In a floor-cleaning robot, an upright wall closes the front of the battery bay and carries a shelf with the waste water tank. Take x from the machine's middle and z from the top of the deck it stands on: the shelf's underside is at z 246 and runs from x -250 to 230, and a 4.8 mm plate for switchgear is welded to the wall's front face at x -232 to -227, z 133 to 224. The full tank weighs about 500 N, acting 50 mm behind this wall and 140 mm ahead of a second one; the deck has a window from x -152 to -106 whose rear edge lies 2.7 mm ahead of the wall; the bay is indoors but can get damp, and 300 walls are needed a year.

The wall takes 500 × 140/190 = 370 N of the tank's weight, straight down. I cut it flat from 2.28 mm S235, which welds to the deck and shelf, and it is powder coated with the frame.

It is 460 mm wide and 246 mm high. Each end stops 10 mm short of the shelf's end, which leaves a ledge for the weld. At the deck's window a weld along the front face would have almost no land, so a notch 60 mm wide and 30 mm high keeps the wall clear there, with 7 mm to spare on each side.

Across the notch 400 mm of sheet remain. With pinned edges that buckles at π² × 210,000 × 395 / 246² = 13.5 kN, far above the load. The thickness therefore serves welding and handling more than strength, and the wall needs no flanges or ribs.

The part in OpenSCAD (millimetres):

```openscad
// Front bay wall, drawn lying flat: x is the machine's, y is the height, and z runs forward from the rear face. Heights count from the floor; the deck's top is at 291.76.

$fn = 96;

T23 = 2.28;
T48 = 4.76;
T64 = 6.35;
DECK_Z = 287;
DECK_TOP = DECK_Z + T48;
SHELF_TOP = 540;
SHELF = [-250, 230];
LUG_X = 108;
ROD_SPACER = 5;
ACTUATOR_X = -(LUG_X + T64 + ROD_SPACER + 10);
eps = 0.01;

module window(u0, u1, v0, v1) {
    translate([u0, v0])
        square([u1 - u0, v1 - v0]);
}

module rounded_window(u0, u1, v0, v1, r) {
    offset(r = r)
        window(u0 + r, u1 - r, v0 + r, v1 - r);
}

difference() {
    linear_extrude(height = T23)
        window(SHELF[0] + 10, SHELF[1] - 10, DECK_TOP, SHELF_TOP - T23);

    translate([0, 0, -eps])
        linear_extrude(height = T23 + 2 * eps)
            rounded_window(ACTUATOR_X - 30, ACTUATOR_X + 30, DECK_TOP - 10, DECK_TOP + 30, 6);
}
```
